A cushion between a quadcopter's flight battery and the flat plate it hangs under.

- Datum: the point of the plate midway between the four motors, x sideways, y aft, mm. The plate's own middle is at y -10.
- Battery: soft pack, 34 wide and 86 long, centred on the datum.
- Screw heads 5.6 in diameter and 2.4 high stand down from the plate at (±15.25, -14.25) and (±15.25, 16.25). They must not touch the pack.
- A strap 20 wide comes down through slots 23 long, centred at y -19, with inner edges at x ±8.9. It passes round the pack and pulls it up against the plate.
- Skid crosspieces limit the length to between y -48 and 51.
- The pack must not slide in hard turns, and is changed after every flight.
- 1,500 a year.

Screw heads are what could puncture a soft pack, so they set the size. Foam 5 mm thick holds the pack 2.6 mm clear of them before the strap squeezes it. A width of 24 mm passes between the heads with 0.4 mm to spare on each side, so the pad lies flat on the plate.

It is 84 mm long and so supports nearly the whole pack. Under the strap's pull the foam grips the pack and keeps it from sliding.

Where the strap comes down, each side is notched over 23 mm, to a waist of 16.8 mm. That leaves 0.5 mm to the slots' inner edges. I blank it from self-adhesive foam on a steel-rule die; it stays on the plate when the battery is changed. The corners are rounded by 1.5 mm, so they are slower to peel.

The model, in build123d:

```python
"""Battery pad."""

from build123d import *

CORNER_R = 1.5
SLOT_X, SLOT_W, SLOT_L = 10.2, 2.6, 23  # for the strap
PAD_W, PAD_L, PAD_T = 24, 84, 5
STRAP_Y = -19


def both_sides(half):
    """The points of the +x half, then their mirror images in the order that closes an outline."""
    return [*half, *[(-x, y) for x, y in reversed(half) if x]]


def rounded(points, radius):
    """A polygon with every corner rounded."""
    with BuildSketch(mode=Mode.PRIVATE) as shape:
        Polygon(*points, align=None)
        fillet(shape.vertices(), radius)
    return shape.sketch


PAD_NOTCH = SLOT_X - SLOT_W / 2 - 0.5  # for the strap
PAD_OUTLINE = both_sides([(PAD_W / 2, -PAD_L / 2), (PAD_W / 2, STRAP_Y - SLOT_L / 2), (PAD_NOTCH, STRAP_Y - SLOT_L / 2), (PAD_NOTCH, STRAP_Y + SLOT_L / 2), (PAD_W / 2, STRAP_Y + SLOT_L / 2), (PAD_W / 2, PAD_L / 2)])

with BuildPart() as pad:
    extrude(rounded(PAD_OUTLINE, CORNER_R), amount=PAD_T)

result = pad.part
```
